This shaft carries a trowel rotor below a worm gearbox. It stands upright; heights are from the lower bearing's upper face.

From below: the rotor's hub has a 30 H7 bore from −175 to −74, with a 2.1 mm chamfer at its top, is pulled up by an M10 bolt from beneath, and is thick enough for a key only below −131. An oil seal's lip runs between −35 and −28. The lower taper bearing has a 40 mm bore and fills −19 to 0; it is pushed on from below. The worm wheel has a 38 mm bore from 10 to 52. The upper taper bearing has a 35 mm bore from 52 to 69 and goes on last.

Torque is 81 N m rated, and 480 N m if the rotor snags. Tilting bends the turning shaft at the hub's top with 300 N m. Speed is 130 rpm; slurry lies below the seal. 400 a year.

Reversed bending at the hub's top governs. On 30 mm, 300 N m gives 113 MPa every turn, and a snag adds 90 MPa of shear. I use 42CrMo4 and put a ground R2 fillet at that shoulder.

The shaft is 243 mm long, turned against the tailstock. Diameters step up from both ends to a 47 mm collar between heights 0 and 10. The lower bearing seats under it and the wheel on top of it, so everything goes on from its own end.

The seal land is 38 mm, smaller than the bearing's 40 mm bore, so the bearing passes without scratching it. The land is hardened against grit. Seats, fillet and land are ground in one holding, to run true together.

The hub's keyseat is 45 mm long, from −172 to −127; only its round end passes the hub's thick part. The wheel's is 32 mm. An M10 thread, 24 mm deep, in the lower end takes the hub's bolt.

The part in CadQuery (millimetres):

```python
"""Output shaft, upright; z = 0 lies 200 below the lower bearing's upper face."""

from math import radians, tan
import cadquery as cq

WORM_Z = 230
WHEEL_BORE = 38
WHEEL_HUB = (56, -20, 22)
OUTPUT_BEARING, LOWER_BEARING = (35, 72, 18.25, 17, 15), (40, 68, 19, 19, 14.5)  # 30207 above the wheel, 32008 below it
OUTPUT_SEAL = (38, 52)
LOWER_CONE_Z = 200
UPPER_CONE_Z = 252
NECK_TOP = 126
HUB_BORE = 30
HUB_SEAT_Z = 25
TIGHT_JOURNAL = 0.025
THREAD_PITCH = {3: 0.5, 4: 0.7, 5: 0.8, 6: 1, 8: 1.25, 10: 1.5, 12: 1.75, 16: 2}
DRILL_POINT = 0.5 / tan(radians(59))


def tapped(z, size, depth):
    """A blind tapped hole on the shaft's axis, upward from z."""
    pitch = THREAD_PITCH[size]
    d, deep = round(size - pitch + 0.01, 1), depth + 2.5 * pitch
    return (
        cq.Workplane("XZ", origin=(0, 0, z))
        .moveTo(0, -1)
        .lineTo(size / 2, -1)
        .lineTo(size / 2, depth)
        .lineTo(d / 2, depth)
        .lineTo(d / 2, deep)
        .lineTo(0, deep + d * DRILL_POINT)
        .close()
        .revolve(360, (0, 0, 0), (0, 1, 0))
    )


def keyseat(shaft, middle, length, width, height, depth):
    """A round-ended seat along the shaft, sunk from its +x side."""
    floor = cq.Plane(origin=(shaft / 2 - depth, 0, middle), xDir=(0, 0, 1), normal=(1, 0, 0))
    return cq.Workplane(floor).slot2D(length, width).extrude(depth + 1)


SHAFT_BOTTOM, WHEEL_SEAT_Z, SHAFT_TOP = HUB_SEAT_Z + 1, WORM_Z + WHEEL_HUB[1], UPPER_CONE_Z + 17
HUB_FIT = HUB_BORE - 0.02
WHEEL_FIT = WHEEL_BORE - 0.02
CONE_FIT = OUTPUT_BEARING[0] + TIGHT_JOURNAL
SHAFT_COLLAR = 47
LOWER_FIT, SEAL_LAND, LAND_TOP = LOWER_BEARING[0] + TIGHT_JOURNAL, OUTPUT_SEAL[0], LOWER_CONE_Z - LOWER_BEARING[3] - 4
SHAFT_FILLET = 2  # at the hub's shoulder, where the rated tilt bends the turning shaft by 113 MPa
HUB_KEY, WHEEL_KEY = (HUB_BORE, 50.5, 45, 8, 7, 4), (WHEEL_BORE, WORM_Z + 1, 32, 10, 8, 5)  # DIN 6885: shaft, height of its middle, length, width, height, depth in the shaft

shaft = (
    cq.Workplane("XZ")
    .moveTo(0, SHAFT_BOTTOM)
    .lineTo((HUB_BORE - 2) / 2, SHAFT_BOTTOM)
    .lineTo(HUB_FIT / 2, SHAFT_BOTTOM + 1)
    .lineTo(HUB_FIT / 2, NECK_TOP - SHAFT_FILLET)
    .tangentArcPoint((HUB_FIT / 2 + SHAFT_FILLET, NECK_TOP), relative=False)
    .lineTo((SEAL_LAND - 1) / 2, NECK_TOP)
    .lineTo(SEAL_LAND / 2, NECK_TOP + 1.5)
    .lineTo(SEAL_LAND / 2, LAND_TOP)
    .lineTo(LOWER_FIT / 2, LAND_TOP + 3.5)
    .lineTo(LOWER_FIT / 2, LOWER_CONE_Z)
    .lineTo(SHAFT_COLLAR / 2, LOWER_CONE_Z)
    .lineTo(SHAFT_COLLAR / 2, WHEEL_SEAT_Z)
    .lineTo(WHEEL_FIT / 2, WHEEL_SEAT_Z)
    .lineTo(WHEEL_FIT / 2, UPPER_CONE_Z - 1.5)
    .lineTo((WHEEL_BORE - 2) / 2, UPPER_CONE_Z - 0.5)
    .lineTo(CONE_FIT / 2, UPPER_CONE_Z - 0.5)
    .lineTo(CONE_FIT / 2, SHAFT_TOP - 1)
    .lineTo(33 / 2, SHAFT_TOP)
    .lineTo(0, SHAFT_TOP)
    .close()
    .revolve(360, (0, 0, 0), (0, 1, 0))
)

result = (
    shaft
    .cut(keyseat(*HUB_KEY))
    .cut(keyseat(*WHEEL_KEY))
    .cut(tapped(SHAFT_BOTTOM, 10, 24))
)
```
